- Carries one pneumatic wheel of a mobile conveyor on a fixed axle.
- Datum: the plane where the wheel disc seats; plus is outward.
- Wheel: 4 mm disc, centre hole 68.2 mm, four 13.5 mm holes on a 100 mm circle for M12 bolts put in from outside. The tyre's middle is at −14 mm.
- Bearings: two 6205 (25 x 52 x 15 mm), at −54 to −39 mm and −2 to +13 mm. The axle's shoulder and nut hold their inner rings.
- Shaft seal: 30 x 52 x 7 mm, at −63 to −56 mm.
- Outer end: a pressed grease cap, spigot 52.1 x 7 mm and 20 mm deep inside. A washer reaches +16 mm and the axle +40 mm.
- Load: up to 4.7 kN, at walking pace.
- Wet, dusty yards.
- 600 a year, two per machine.

A wide flange on a slim barrel wastes bar: turned from 130 mm stock, about three quarters would become chips. At 600 a year one pattern pays, so the hub is sand-cast round a core in GJL-300 and then turned.

The tyre's middle lies between the bearings, so neither is levered. The outer one takes 4.7 × 32.5 / 52 = 2.9 kN and the inner one 1.8 kN.

Both seats are bored for a 52 mm ring and run 25 mm deep. One diameter thus holds bearing and seal at the inner end, and bearing and cap at the outer end. Between them the bore narrows to 46 mm, and its two 3 mm shoulders locate the outer rings. The 68 mm barrel leaves 8 mm of iron round each bearing.

Beyond the flange the barrel continues as the wheel's pilot, so the bolts needn't centre it. It ends at +23 mm, where the cap clears washer and axle.

The flange is 16 mm thick, which gives the M12 bolts 1.3 diameters of thread in iron.

The part in CadQuery (millimetres):

```python
"""Wheel hub."""

import cadquery as cq

PRESS = 0.02  # off a seat that a bearing is pressed into
HUB_D, HUB_FROM, HUB_TO, HUB_FLANGE_D, HUB_FLANGE_T, HUB_FACE_X = 68, 798, 885, 130, 16, 862
HUB_BEARING_XS = (808, 860)
WHEEL_BOLT_CIRCLE = 100
B6205 = (25, 52, 15)


def revolved(profile):
    """A turned body about z from its (radius, z) outline."""
    return cq.Workplane("XZ").polyline(profile).close().revolve(360, (0, 0, 0), (0, 1, 0))


r, seat, flange = HUB_D / 2, (B6205[1] - PRESS) / 2, HUB_FLANGE_D / 2
start, end = HUB_FROM - HUB_FACE_X, HUB_TO - HUB_FACE_X
inner, outer = HUB_BEARING_XS[0] + B6205[2] - HUB_FACE_X, HUB_BEARING_XS[1] - HUB_FACE_X
hub = revolved([(seat + 0.5, start), (r - 1, start), (r, start + 1), (r, -HUB_FLANGE_T - 4), (r + 4, -HUB_FLANGE_T), (flange, -HUB_FLANGE_T), (flange, 0),
                (r, 0), (r, end - 1), (r - 1, end), (seat + 0.5, end), (seat, end - 1), (seat, outer), (seat - 3, outer),
                (seat - 3, inner), (seat, inner), (seat, start + 1)])
bolt_holes = (  # tapped M12
    cq.Workplane("XY")
    .polarArray(WHEEL_BOLT_CIRCLE / 2, 0, 360, 4)
    .circle(6)
    .extrude(-HUB_FLANGE_T)
)

result = hub.cut(bolt_holes)
```
